Foam dust must stay out of two cast boxes on a robot's base, one holding connectors and the other back-up cells, and this part seals each box against its flat steel cover of 172 × 162 mm with 6 mm corner radii. The box opening is 132 × 124 mm with 14 mm corner radii, centred on the cover; four 10 mm spacers at ±77 and ±72 mm from that centre hold the cover 4 mm off the casting, whose face is painted and not quite flat. The covers come off for service and go back on the same seal, indoors at 5 to 40 °C, and 200 seals are needed a year.

The gap is fixed at 4 mm, so the seal has to be soft, thicker than the gap and able to spring back. Closed-cell EPDM foam does this and does not soak up water. It is cut from 6 mm sheet, which the spacers squeeze by a third, enough to follow an uneven painted face. A solid rubber sheet would need far more screw force for the same squeeze.

The outline follows the cover and the inside follows the opening, leaving a band 19 to 20 mm wide. The four holes are 10.2 mm, so the foam slips over the spacers and is not pinched under them. More than 15 mm of foam remains between each hole and the opening's corner, so the seal runs unbroken inside the screws.

The part in build123d (millimetres):

```python
"""Connector gasket."""

from build123d import *

O = (0, 0)


def corners(u, v, centre=O):
    return [(centre[0] + a * u, centre[1] + b * v) for a, b in ((1, 1), (-1, 1), (-1, -1), (1, -1))]


BOX_WINDOW, BOX_Z = (132, 124), 96
BOX_SCREWS = corners(77, 72, (0, BOX_Z))
GASKET_FREE = 6
SPACER_D = 10
PLATE = (172, 162)
BOX_HOLES = [(u, v - BOX_Z) for u, v in BOX_SCREWS]

with BuildPart() as gasket:
    with BuildSketch():
        RectangleRounded(*PLATE, 6)
        RectangleRounded(*BOX_WINDOW, 14, mode=Mode.SUBTRACT)
        with Locations(*BOX_HOLES):
            Circle(SPACER_D / 2 + 0.1, mode=Mode.SUBTRACT)
    extrude(amount=GASKET_FREE)

result = gasket.part
```
